A roller chain climbs from a grease-filled case to a gearmotor on a barn robot. Cover its upper end; we need 300 a year. Heights are from the motor sprocket's axis, depths outward from the gearmotor's flange.

- Chain: 45 mm radius round the axis, widening to ±70.5 mm at 121 mm below it; depth 13.9 to 36.1 mm. The sprocket's washer reaches 37.5 mm.
- Fixing points: two M6 threads in the flange, ±30 mm across and 53.3 mm up, with 39.5 mm spacers.
- A steel plate, from 59.7 to 74.7 mm below the axis, has an opening 154 mm wide whose far edge is at depth 42.5 mm.
- The case's mouth is 108.7 mm below the axis, 154 mm wide inside, with the inside of its front at depth 44 mm. Its rubber lip presses on the cover's outside.
- Behind the chain, a steel cheek at depth 4.5 mm carries a 4 mm rubber gasket, which ends 75.7 mm below the axis.

The gearmotor, with the cover, rises up to 6 mm as the chain wears. Grease must be added from outside. Slurry and hosing reach it.

The cover must slide in a seal, so its outside has to be smooth and its foot open. A pan of 2 mm 304 sheet, laser-cut and folded on three sides, does that without a tool of its own.

Inside, it tapers from 148 mm at the foot to 96 mm at the top and follows the chain with 3.5 mm to spare at the foot. Its front lies on the spacers at 39.5 mm, 2 mm clear of the washer. The outer face is then at 41.5 mm and passes the steel plate's opening by 1 mm. The folded walls reach 6 mm past the chain's inner side, to depth 7.7 mm, and so press 0.8 mm into the cheek's gasket.

The front's foot stands 10 mm inside the case's mouth, and the ends of the folds 8.5 mm. After 6 mm of chain adjustment, 4 mm and 2.5 mm are still in the seal. A 9 mm hole for a grease nipple sits 36.3 mm above the axis, level with the rollers at the top of the sprocket. An M8 nut welded over it outside holds the nipple. The outer link plates cover the rollers, so fresh grease lands on these plates, 3.4 mm away, and the chain carries it down into the case.

The cover alone does not keep hosing out. Above the steel plate its back is open: the walls end 7.7 mm short of the flange, so water and slurry get in behind the chain and run down into the grease. The back can't be fixed in the cover, which comes down over the sprocket and chain once they are on. So a separate back plate is asked of the gearmotor's designer. It goes on before the sprocket, which is 81 mm across and doesn't pass the plate's hole. It is of 2 mm 304 sheet and lies between the cover's walls, flush with their ends at depth 7.7 mm and 4.2 mm clear of the chain. It tapers from 138.7 mm at the foot to 95 mm at the top, 70.8 mm above the axis, which leaves 0.5 mm to the cover at the sides and top. Two 7.7 mm spacers hold this plate off the flange, and the spacers in front of it are cut to 29.8 mm. It has a 50 mm hole for the sprocket's hub; a 60 x 3 mm tube, 7.7 mm long and welded round the hole, shuts it off against the flange. The plate reaches 90 mm below the axis, so its foot laps the cheek's gasket by 14.3 mm, and by 8.3 mm after 6 mm of chain adjustment. Sealing compound closes the tube to the flange and, laid on before the cover comes down, the plate's edges to the cover; they all rise together. The cover's two top corners, which folding leaves open, are welded shut.

CAD program (build123d, mm):

```python
"""Chain guard.

x runs across and y up, with the motor sprocket's axis at y = 420.7. z = 0 is the outer face, 41.5 outward from the gearmotor's flange, and z points inward.
CHEEK_Y, GUARD_Y and RIM_Y count outward from the robot's middle, where the flange is at 75.5.
"""

import math
from build123d import *

SKIN = 2
RELIEF = 1  # at each end of a pan's bends
CHEEK_Y = 68
CHEEK_T = 12
CHEEK_OUT = CHEEK_Y + CHEEK_T
GUARD_Y = 115
CASE_SEAL = 4
CASE_SQUEEZE = 0.8
GUARD_OUTLINE = [(74, 300), (48, 492)]  # the guard's foot slides in a lip seal on the case's mouth as the chain is shimmed
GUARD_POSTS = [(-30, 474), (30, 474)]
NIPPLE_Z = 457
CLEAR = {3: 3.4, 4: 4.5, 5: 5.5, 6: 6.6, 8: 9, 10: 11, 12: 13.5}
HANG = (Align.CENTER, Align.CENTER, Align.MAX)


def polar(r, angle, centre=(0, 0)):
    return centre[0] + r * math.cos(math.radians(angle)), centre[1] + r * math.sin(math.radians(angle))


def heading(a, b):
    return math.degrees(math.atan2(b[1] - a[1], b[0] - a[0]))


def outline(*points):
    """A face through the points; a third number rounds that corner."""
    face = Face(Wire.make_polygon([p[:2] for p in points]))
    face = face if face.normal_at().Z > 0 else -face
    for u, v, radius in (p for p in points if len(p) == 3):
        face = face.fillet_2d(radius, [face.vertices().sort_by_distance((u, v, 0))[0]])
    return face


def beside(points, gap):
    """The open polyline moved to its left."""
    ways = [(Vector(b) - Vector(a)).normalized() for a, b in zip(points, points[1:])]
    lefts = [Vector(-w.Y, w.X) for w in (ways[0], *ways, ways[-1])]
    moved = [Vector(p) + (m + n) * (gap / (1 + m.dot(n))) for p, m, n in zip(points, lefts, lefts[1:])]
    return [(p.X, p.Y) for p in moved]


def flange(a, b, t, leg, angle=90):
    """A wall folded up, at a radius of t, from the edge a-b of a sheet that lies on z = 0 to its left. leg: its outline, along the edge and from the bend."""
    edge = Plane((*a, 2 * t), x_dir=Vector(b) - Vector(a), z_dir=(0, 0, 1))
    with BuildPart() as wall:
        with BuildSketch(Plane.XZ):
            with Locations((0, -2 * t)):
                Rectangle(math.dist(a, b), t, align=Align.MIN)
        revolve(axis=Axis.X, revolution_arc=-angle)
        extrude(Rot(-angle, 0, 0) * Pos(0, 0, -2 * t) * outline(*((s, -h) for s, h in leg)), amount=t)
    return edge.location * wall.part


def pan(points, t, height, open_edge=None):
    """A folded pan with closed corners, through points that run anticlockwise round its inside."""
    base = beside([points[-1], *points, points[0]], t)[1:-1]
    turns = [heading(b, c) - heading(a, b) for a, b, c in zip(points[-1:] + points, points, points[1:] + points[:1])]
    laps = [t * math.tan(math.radians(turn % 360 / 2)) + RELIEF - 0.2 for turn in turns]
    with BuildPart() as sheet:
        extrude(outline(*base), amount=t)
        for k, (a, b) in enumerate(zip(base, base[1:] + base[:1])):
            if k != open_edge:
                a, b = polar(RELIEF, heading(a, b), a), polar(RELIEF, heading(b, a), b)
                length, top = math.dist(a, b), height - 2 * t
                first, last = -laps[k], length + laps[(k + 1) % len(base)]
                add(flange(a, b, t, [(0, 0), (length, 0), (last, t), (last, top), (first, top), (first, t)]))
    return sheet.part


def bore(points, d, plane=Plane.XY, depth=None):
    """Holes at the points of a plane: right through, or to a depth under it."""
    with Locations(*(plane.location * Pos(p) for p in points)):
        Cylinder(d / 2, depth or 2000, align=HANG if depth else Align.CENTER, mode=Mode.SUBTRACT)


RIM_Y = CHEEK_OUT + CASE_SEAL - CASE_SQUEEZE

(low, foot), (high, top) = GUARD_OUTLINE
# The two top corners are welded shut once folded. A separate back plate lies between the walls, flush with their ends
with BuildPart() as guard:
    add(pan([(-low, foot), (low, foot), (high, top), (-high, top)], SKIN, GUARD_Y + SKIN - RIM_Y, open_edge=0))
    bore(GUARD_POSTS, CLEAR[6])
    bore([(0, NIPPLE_Z)], CLEAR[8])

result = guard.part
```
